Behind an 86 mm square window in the steel front of an indoor air conditioner, a case must carry keypad, display and circuit board, and must not feed a flame. From the centre of its front face, which bears on the panel's back, a 73 square keypad sticks to the front and sends its flat tail back 32 below centre; the board, 72 x 80, has holes for 2.9 x 8 tapping screws 31 either side and 35 above and below, and carries an LCD whose glass stands 6.8 before the board, with a view of 48 x 22 centred 20 up. A flat bracket closes the case 20 behind the front, with 120 clear between its legs and holes for the same screws 53 either side at mid-height; yearly need 2,000.

One piece has to locate keypad, LCD, board and bracket. I mould it in flame-retardant ABS: bosses, ears and windows come in one shot, and all draw along one axis, so the mould needs no slides.

The case is 94 square, 4 more than the panel's window on each side, and 20 deep. Its front edge is rounded to 2, so a flat 2 wide bears on the panel. Its walls are 2, with 1° of draft.

Four 5.8 bosses seat the board 9 behind the front: 2 of wall, 6.8 of LCD and 0.2 of play, so the glass is never pressed. Their 2.3 pilot holes run on into the front wall and leave 1.4 there, which keeps a thick lump of plastic from sinking under the keypad.

Two ears at the rear rim carry the bracket's screw bosses outside the walls, clear of the board. They end 57.5 from the centre, 2.5 inside the bracket's legs. The front has a 48 x 22 window for the LCD and a 22 x 3 slot for the tail.

CAD program (CadQuery, mm):

```python
"""Display case."""

import cadquery as cq

LCD_UP, LCD_VIEW = 20, (48, 22)
CASE, CASE_DEPTH, CASE_WALL, BOARD_SEAT = 94, 20, 2, 9
CASE_BOSSES, BOARD_BOSSES = [(-53, 0), (53, 0)], [(x, y) for x in (-31, 31) for y in (-35, 35)]
BOSS_D, BOSS_H, BOSS_FLOOR, CASE_EAR = 5.8, BOARD_SEAT - CASE_WALL, 1.4, 9
PILOT, PIN_DRAFT = 2.3, 0.01  # for tapping screws 2.9
TAIL_SLOT = (22, 3)
KEYPAD_TAIL = (0, -32)


def at_z(z, centre=(0, 0)):
    return cq.Workplane("XY", origin=(*centre, z))


def oblong(w, h, r):
    return cq.Sketch().rect(w, h).vertices().fillet(r)


def case_outside():
    block = at_z(0).placeSketch(oblong(CASE, CASE, 5)).extrude(-CASE_DEPTH, taper=-1)
    block = block.faces(">Z").edges().fillet(CASE_WALL)
    ears = oblong(2 * CASE_BOSSES[1][0] + CASE_EAR, CASE_EAR, 3)
    block = block.union(at_z(-CASE_DEPTH).placeSketch(ears).extrude(CASE_WALL, taper=1))
    # where the ears meet the side walls
    block = (
        block.edges()
        .filter(
            lambda e: CASE / 2 < abs(e.Center().x) < CASE / 2 + 1
            and 0.5 - CASE_DEPTH < e.Center().z < CASE_WALL - CASE_DEPTH + 0.5
        )
        .fillet(CASE_WALL / 4)
    )
    block = block.union(
        at_z(CASE_WALL - CASE_DEPTH)
        .pushPoints(CASE_BOSSES)
        .circle(BOSS_D / 2)
        .extrude(BOSS_H - CASE_WALL, taper=1)
    )
    return (
        block.edges("%CIRCLE")
        .filter(lambda e: abs(e.radius() - BOSS_D / 2) < 0.01)
        .fillet(CASE_WALL / 4)
    )


inside = oblong(CASE - 2 * CASE_WALL, CASE - 2 * CASE_WALL, 3)
case = case_outside().cut(at_z(-CASE_WALL).placeSketch(inside).extrude(-CASE_DEPTH, taper=-1))
case = case.union(
    at_z(-CASE_WALL).pushPoints(BOARD_BOSSES).circle(BOSS_D / 2).extrude(-BOSS_H, taper=1)
)
case = case.faces("|Z").faces(">Z[-2]").edges().fillet(CASE_WALL / 4)

for centres, mouth, depth in (
    (BOARD_BOSSES, BOARD_SEAT, BOARD_SEAT - BOSS_FLOOR),
    (CASE_BOSSES, CASE_DEPTH, BOSS_H),
):
    pin = cq.Solid.makeCone(PILOT / 2, PILOT / 2 - depth * PIN_DRAFT, depth)
    case = case.cut(at_z(-mouth).pushPoints(centres).eachpoint(lambda loc: pin.moved(loc), True))
    case = (
        case.edges("%CIRCLE")
        .filter(lambda e: abs(e.Center().z - (depth - mouth)) < 0.01 and e.radius() < PILOT / 2)
        .fillet(CASE_WALL / 4)
    )

case = case.cut(at_z(-CASE_WALL, (0, LCD_UP)).placeSketch(oblong(*LCD_VIEW, 1)).extrude(CASE_WALL))
case = case.cut(at_z(-CASE_WALL, KEYPAD_TAIL).placeSketch(oblong(*TAIL_SLOT, 1)).extrude(CASE_WALL))

result = case
```
